- Lies on the floor of a delivery robot's goods bin, so that bottles and boxes neither slide nor rattle.
- Datum: the axis of the bin's revolving door, on which the lip's arc is centred; y to the rear, mm.
- Bin floor: side walls at x ±131, back wall at y 117 with corners of radius 37, all rounded into the floor by 5. In front, a lip of inside radius 189, rounded into the floor by 1.5.
- The lip is 12 high and must still hold back half a litre when this part is in; the empty floor holds 0.9 litre.
- Carries 10 kg. Food and drink get spilt on it.
- Staff take it out by hand to wash it.
- One in each robot, 3,000 a year.

Silicone grips bottles, does not soak up drinks and washes clean. A flat sheet needs only a steel-rule die.

I make it 2 mm thick. Over about 7 dm² that takes up 0.14 litre, so the lip still holds back more than 0.7.

The outline stays on the flat part of the floor, because a mat that climbs the rounded corners would lift at its edges. It is 250 mm wide and ends at y = 111, which leaves 1 mm to the start of the rounding at the sides and back. The front follows the lip at radius 187. The back corners have a radius of 31 mm, concentric with the bin's, and the two front corners are rounded by 10 mm so that they do not curl or tear.

It lies loose. Glue would keep staff from washing under it.

CAD program (CadQuery, mm):

```python
"""Bin mat."""

import cadquery as cq

DOOR_R = 198
BIN_W = 268
BIN_BACK = 120
BIN_CORNER = 40
MAT_T = 2


def bin_floor(inset, thickness):
    door = cq.Workplane("XY").circle(DOOR_R - inset - 2).extrude(thickness)
    return (
        cq.Workplane("XY")
        .center(0, BIN_BACK - inset - 400 / 2)
        .rect(BIN_W - 2 * inset, 400)
        .extrude(thickness)
        .edges("|Z")
        .fillet(BIN_CORNER - inset)
        .intersect(door)
    )


mat = bin_floor(9, MAT_T).edges("|Z").edges("<Y").fillet(10)

result = mat
```
